The rear wheels of a heavy carrier hang on a beam that rocks by ±1.2° about a lengthwise axis. The beam has two upright steel plates, 20 mm thick. Each needs a pivot on its outer face.

- Plate: a laser-cut 60.3 mm hole on the axis, and six M16 threads on a 135 mm circle.
- Bearing: spherical plain bearing, 60 mm bore, inner ring 44 mm wide. Its middle is 90 mm out from the plate's face.
- A 3 mm pack of shim rings, 60 x 75, goes between pivot and inner ring.
- Load at the bearing's middle: 65 kN upward, and 18 kN of thrust outward along the axis.
- The block round the bearing starts 60 mm from the plate.
- It must come off from outside. Twelve a year.

The load hangs 90 mm out, so this is a bending part. I turn it from 42CrMo4 as a flanged stub: flange and journal in one chucking, so the journal runs true to the face it stands on.

Between flange and bearing it is 72 mm thick, with an 8 mm cone in the corner. Where the cone ends, 65 kN x 62 mm on 36,600 mm³ is 110 MPa. The journal is 60.02 mm for a press fit in the ring. It starts 65 mm out; that step carries the 3 mm shims and passes the thrust to the ring.

The flange is 170 mm across and 20 mm thick, with six 17.5 mm holes. The moment pulls the worst screw with about 15 kN, which an M16 holds easily. A spigot of 60 mm, 18 mm long, centres the pin in the plate's hole and backs up the screws' friction.

The part in CadQuery (millimetres):

```python
"""Rocker pin. A flanged trunnion on the outer face of a rocker web."""

import cadquery as cq

CLEAR = {3: 3.4, 4: 4.5, 5: 5.5, 6: 6.6, 8: 9, 10: 11, 12: 13.5, 16: 17.5}
SHIM_T = 3
CROSS_T = 20
CROSS_IN = 160
CROSS_OUT = CROSS_IN + CROSS_T
ROCKER_BEARING = (60, 90)
ROCKER_RINGS = (44, 36)
HANGER_Y = 270
TRUNNION_FLANGE, TRUNNION_BOLTS, TRUNNION_SHOULDER, TRUNNION_SPIGOT = (170, 20), (135, 6), 72, (60, 18)


def chamfered(section):
    """(radius, z) corners of a turned section that is given as (diameter, z) or (diameter, z, chamfer)."""
    points, corners = [cq.Vector(s[0] / 2, s[1]) for s in section], []
    for k, s in enumerate(section):
        ways = [(points[j % len(points)] - points[k]).normalized() * s[2] for j in (k - 1, k + 1)] if len(s) > 2 else [cq.Vector()]
        corners += [((points[k] + w).x, (points[k] + w).y) for w in ways]
    return corners


JOURNAL_Z = HANGER_Y - CROSS_OUT - ROCKER_RINGS[0] / 2 - SHIM_T
JOURNAL_D, JOURNAL_END = ROCKER_BEARING[0] + 0.02, HANGER_Y - CROSS_OUT + ROCKER_RINGS[0] / 2 + 2  # m6
ROCKER_PIN_SECTION = [(0, -TRUNNION_SPIGOT[1]), (TRUNNION_SPIGOT[0], -TRUNNION_SPIGOT[1], 1), (TRUNNION_SPIGOT[0], 0), (TRUNNION_FLANGE[0], 0, 1), (*TRUNNION_FLANGE, 1),
                      (TRUNNION_SHOULDER, TRUNNION_FLANGE[1], 8), (TRUNNION_SHOULDER, JOURNAL_Z, 0.5), (JOURNAL_D, JOURNAL_Z), (JOURNAL_D, JOURNAL_END, 1.5), (0, JOURNAL_END)]

pin = (
    cq.Workplane("XZ")
    .polyline(chamfered(ROCKER_PIN_SECTION))
    .close()
    .revolve(360, (0, 0, 0), (0, 1, 0))
    .copyWorkplane(cq.Workplane("XY", origin=(0, 0, TRUNNION_FLANGE[1])))
    .polarArray(TRUNNION_BOLTS[0] / 2, 0, 360, TRUNNION_BOLTS[1])
    .hole(CLEAR[16])
)

result = pin
```
